Three hinges join the halves of a guitar case, each made of two of these parts, one turned over, on a 3 mm pin: 120,000 a year. The pin lies on the parting plane, 4 mm behind the rim's outer edge; from that edge the metal rim is 5.2 mm wide and 10.5 mm deep, with a seat cut in its top 60 mm long and 2.8 mm deep, and the 2.3 mm plastic wall's inner face starts 3.5 mm in and leans inwards 3 degrees. Soft lining starts 6.2 mm in and may be pressed by 1.5 mm, the lid swings 95 degrees, and a shove on the open lid can put about 300 N on one hinge.

One part for both halves means one die for all 120,000. It is stamped from 1.2 mm DC01 steel, curled and chromed.

The leaf is 58 mm long, for the 60 mm seat. It crosses the rim with its underside on the seat's floor, then bends 97 degrees, so that it runs down past the rim's inner leg and back to the wall. It reaches the wall about 17.5 mm down and lies flat on it to 29 mm. Two 4 mm rivets hold it there, 38 mm apart and 22 mm down. The bend presses about 1 mm into the lining.

Two knuckles, each 14.2 mm long, are placed so that a second leaf turned over fills the spaces with 0.4 mm of end play. They curl through 300 degrees round a 3.2 mm bore. At 300 N the curl sees 300 x 2.2 / 6.8 = 97 MPa, below the 140 MPa or so at which soft DC01 starts to yield. Between the knuckles the edge is cut back 2.8 mm from the pin, to clear the other leaf.

The model, in CadQuery:

```python
"""Hinge leaf."""

from math import atan2, cos, radians, sin, tan
import cadquery as cq

WALL = 2.3
DRAFT = 3
SLOPE = tan(radians(DRAFT))
T, BEND_R = 1.2, 0.8
HOLE_D = 4.2
PIN_HOLE = 3.2
SKIN = 1.2
HINGE_L = 58
AXIS_OUT = 4
END_PLAY, CURL, CUT_BACK = 0.4, 300, 2.8
KNUCKLE_L = (HINGE_L - 3 * END_PLAY) / 4
KNUCKLES = [-HINGE_L / 2 + k * (KNUCKLE_L + END_PLAY) for k in (1, 3)]  # where each begins
LEAF_IN = 6.9
LEAF_WRAP, LEAF_END, HINGE_PITCH, HINGE_DEEP = 97, 29, 38, 22  # the leaves' fixing


def leaf_line():
    """The leaf's middle line (x from the pin, z) on the base: over the rim, down past its inner leg, and along the wall."""
    z, run = -(PIN_HOLE + T) / 2, -1 / tan(radians(LEAF_WRAP))
    at_wall = lambda deep: AXIS_OUT + SKIN + WALL + T / 2 + deep * SLOPE
    knee = (AXIS_OUT + LEAF_IN - run * z - at_wall(0)) / (run + SLOPE)
    return [(0, z), (AXIS_OUT + LEAF_IN, z), (at_wall(knee), -knee), (at_wall(LEAF_END), -LEAF_END)]


def beside(line, d):
    """The line moved d to its left, with sharp corners."""
    headings = [atan2(q[1] - p[1], q[0] - p[0]) for p, q in zip(line, line[1:])]
    moved = []
    for (x, z), a, b in zip(line, headings[:1] + headings, headings + headings[-1:]):
        reach, mean = d / cos((b - a) / 2), (a + b) / 2
        moved.append((x - reach * sin(mean), z + reach * cos(mean)))
    return moved


def polar(r, angle):
    return r * cos(radians(angle)), r * sin(radians(angle))


points = leaf_line()
points[0] = (CUT_BACK, points[0][1])
upper, lower = beside(points, T / 2), beside(points, -T / 2)

# The bent strip
leaf = cq.Workplane("XZ").polyline(upper + lower[::-1]).close().extrude(HINGE_L / 2, both=True)
for (x, z), radius in (
    (upper[1], BEND_R + T),
    (lower[1], BEND_R),
    (upper[2], BEND_R),
    (lower[2], BEND_R + T),
):
    leaf = leaf.edges(cq.selectors.NearestToPointSelector((x, 0, z))).fillet(radius)

# The knuckles, curled round the pin
r_in, r_out = PIN_HOLE / 2, PIN_HOLE / 2 + T
for y in KNUCKLES:
    knuckle = (
        cq.Workplane("XZ", origin=(0, y, 0))
        .moveTo(CUT_BACK, -r_out)
        .lineTo(0, -r_out)
        .threePointArc(polar(r_out, -90 - CURL / 2), polar(r_out, -90 - CURL))
        .lineTo(*polar(r_in, -90 - CURL))
        .threePointArc(polar(r_in, -90 - CURL / 2), (0, -r_in))
        .lineTo(CUT_BACK, -r_in)
        .close()
        .extrude(-KNUCKLE_L)
    )
    leaf = leaf.union(knuckle)

leaf = leaf.faces("<Z").edges("not |Y").fillet(4)

# The shell's outer wall: Z points out of it and Y toward the rim
wall = cq.Plane(
    origin=(AXIS_OUT + SKIN, 0, 0),
    xDir=(0, -1, 0),
    normal=(-cos(radians(DRAFT)), 0, -sin(radians(DRAFT))),
)
holes = (
    cq.Workplane(wall)
    .pushPoints([(s * HINGE_PITCH / 2, -HINGE_DEEP) for s in (-1, 1)])
    .circle(HOLE_D / 2)
    .extrude(WALL + 2 * T, both=True)
)

result = leaf.cut(holes)
```
